- Closes a control cabinet at the top or the bottom. Each cabinet has one as roof and one as floor: 120 a year.
- Datum: the cabinet's back outer face, distances forward.
- Walls: 366.2 mm apart inside; the back's inner face is at 1.9 mm, with 1.9 mm inside radii at the corners. Their front rims, at 258 mm, are cut away over 341.6 mm of width and 19 mm of height to make room for this part.
- Door gasket: its face is at 270.1 mm, and its middle line runs 18 mm inside the cabinet's outer edge. It needs about 2 mm of squeeze, without a break at the corners.
- The roof also carries the door stay's anchor, welded across it at 246 mm. A 150 N pull on the open door puts 920 N in the stay, 480 N of it forward, 23 mm below the roof.
- Grinding dust and spatter outside.

Roof and floor have the same job, so one shape without holes, equal left and right, serves as both when turned over. It is cut and bent from 1.9 mm DC01, which welds to the cabinet's walls and is coated with them.

The flat part is 366 mm wide and leaves 0.1 mm a side for the weld. Its four corners are rounded to 1.9 mm, to sit in the bends of the wall. At the front the bend begins at 254.2 mm, but the inner face of the walls' rims is at 256.1 mm. A flat part that ended at the bend would leave a slot of about 12 x 1.9 mm in each front corner, beside the bent rim, which would let grinding dust in. So a tab beside each end of the bend runs on to 256 mm and leaves 0.1 mm for the weld there too. A slit of 0.5 mm parts the tab from the bend, so that the sheet doesn't tear there, and is welded shut with the corner.

At the front the sheet turns in by 18 mm, then forward by 14.4 mm. This lip ends at 272.4 mm and presses 2.3 mm into the gasket. It is 341.2 mm long and fills the cut-away in the walls' rims, so the sealing edge runs on round the corners.

The same rim stiffens the roof where the stay pulls. The stay's forward pull turns its anchor with 480 N x 23 mm = 11 N m, and the rim stands only 10 mm in front of that weld. A plain flat roof would flex there.

The part in OpenSCAD (millimetres):

```openscad
// Cabinet end. Roof or floor, welded in between the shell's walls; its outer face is z = 0.

$fn = 96;

CAB_W = 370;
CAB_D = 280;
SHEET = 1.9;
BEND_R = 1.9;
DOOR_D = 20;
DOOR_GAP = 2;
SHELL_D = CAB_D - DOOR_D - DOOR_GAP;
RIM = 18;
LIP = 14.4;
NOTCH_SIDE = RIM - 2 * SHEET;
WELD_GAP = 0.1;
SLIT = 0.5;  // between the bend and the tabs beside it
END_W = CAB_W - 2 * (SHEET + WELD_GAP);
END_RIM_L = CAB_W - 2 * NOTCH_SIDE - 4 * WELD_GAP;

front = SHEET / 2 - SHELL_D;

function arc(centre, r, from, to, steps = $fn / 4) =
    [for (i = [0:steps])
        let (a = from + (to - from) * i / steps)
        centre + r * [cos(a), sin(a)]];

// The section of the bent sheet: floor, rim and lip.
module folded() {
    middle_r = BEND_R + SHEET / 2;
    outer_r = BEND_R + SHEET;
    low = [front + middle_r, SHEET / 2 + middle_r];
    high = [front - middle_r, RIM - middle_r];
    polygon(concat(
        [[-SHELL_D / 2, 0]],
        arc(low, outer_r, 270, 180),
        arc(high, BEND_R, 0, 90),
        [[-SHELL_D - LIP, RIM - SHEET / 2], [-SHELL_D - LIP, RIM + SHEET / 2]],
        arc(high, outer_r, 90, 0),
        arc(low, BEND_R, 180, 270),
        [[-SHELL_D / 2, SHEET]]
    ));
}

// The flat sheet, with its four corners rounded. Beside the bend, a tab runs on to each wall's front rim.
module plan() {
    depth = SHELL_D - 2 * (SHEET + WELD_GAP);
    difference() {
        translate([0, -SHEET - WELD_GAP])
            hull() {
                for (side = [-1, 1], y = [-BEND_R, BEND_R - depth])
                    translate([side * (END_W / 2 - BEND_R), y])
                        circle(BEND_R);
            }
        translate([-END_RIM_L / 2 - SLIT, -SHELL_D])
            square([END_RIM_L + 2 * SLIT, SHEET + BEND_R]);
    }
}

union() {
    rotate([90, 0, 90])
        linear_extrude(END_RIM_L, center = true)
            folded();
    linear_extrude(SHEET)
        plan();
}
```
